Where a square aluminium tube leaves the front of an actuator's plastic housing, rain and hose water must stay out (IP66). The tube is 29 mm square, with corner radii of 10.5 mm on one diagonal and 4.5 mm on the other; the housing surrounds it with a seat that stands 1.25 mm off the tube all round and is 2.8 mm long, closed by a lip at its front end and open toward the inside. During assembly the tube slides forward through the seat, with the seal already in place, and then never moves again; 50,000 sets are built a year.

Nothing moves after assembly, so a plain squeezed ring is enough. It follows the tube's outline, wide corners and tight ones, and is 1.6 mm thick in a gap of 1.25 mm. That is a squeeze of 22 percent.

Its outside is 0.1 mm larger than the seat all round, so it stays in the housing until the tube arrives. The inside stands 0.25 mm inside the tube's surface. The tube drags the ring forward, against the lip, and can't pull it out.

The ring is 2.4 mm long in the 2.8 mm seat, and surplus rubber can bulge into the open rear end. All its rims are rounded at 0.6 mm, which gives the tube a lead-in and leaves a flat sealing band of 1.2 mm.

It is compression moulded in nitrile, to the tube's own outline.

The model, in FreeCAD:

```python
"""Tube seal."""

import FreeCAD as App
import Part
from FreeCAD import Vector

TUBE = 29
TUBE_TIGHT_R = 4.5
TUBE_WIDE_R = 10.5
TUBE_SEAL_T = 1.6
TUBE_SEAL_SEAT = 1.25
TUBE_SEAL_L = 2.4
TUBE_SEAL_R = 0.6


def tube_outline(inset):
    """The tube's square, with wide corners on one diagonal and tight ones on the other; a negative inset enlarges it."""
    half = TUBE / 2 - inset
    wide = TUBE_WIDE_R - inset
    tight = TUBE_TIGHT_R - inset
    arcs = []
    for x, y, r, start in ((1, 1, wide, 0), (-1, 1, tight, 90), (-1, -1, wide, 180), (1, -1, tight, 270)):
        center = Vector(x * (half - r), y * (half - r), 0)
        arcs.append(Part.makeCircle(r, center, Vector(0, 0, 1), start, start + 90))
    edges = []
    for i, arc in enumerate(arcs):
        following = arcs[(i + 1) % 4]
        edges.append(arc)
        edges.append(Part.makeLine(arc.valueAt(arc.LastParameter), following.valueAt(following.FirstParameter)))
    return Part.Face(Part.Wire(edges))


outer = tube_outline(-TUBE_SEAL_SEAT - 0.1).extrude(Vector(0, 0, TUBE_SEAL_L))
inner = tube_outline(TUBE_SEAL_T - TUBE_SEAL_SEAT - 0.1).extrude(Vector(0, 0, TUBE_SEAL_L))
seal = outer.cut(inner)
seal = seal.makeFillet(TUBE_SEAL_R, [e for e in seal.Edges if e.BoundBox.ZLength < 0.01])

result = seal
Part.show(result)
```
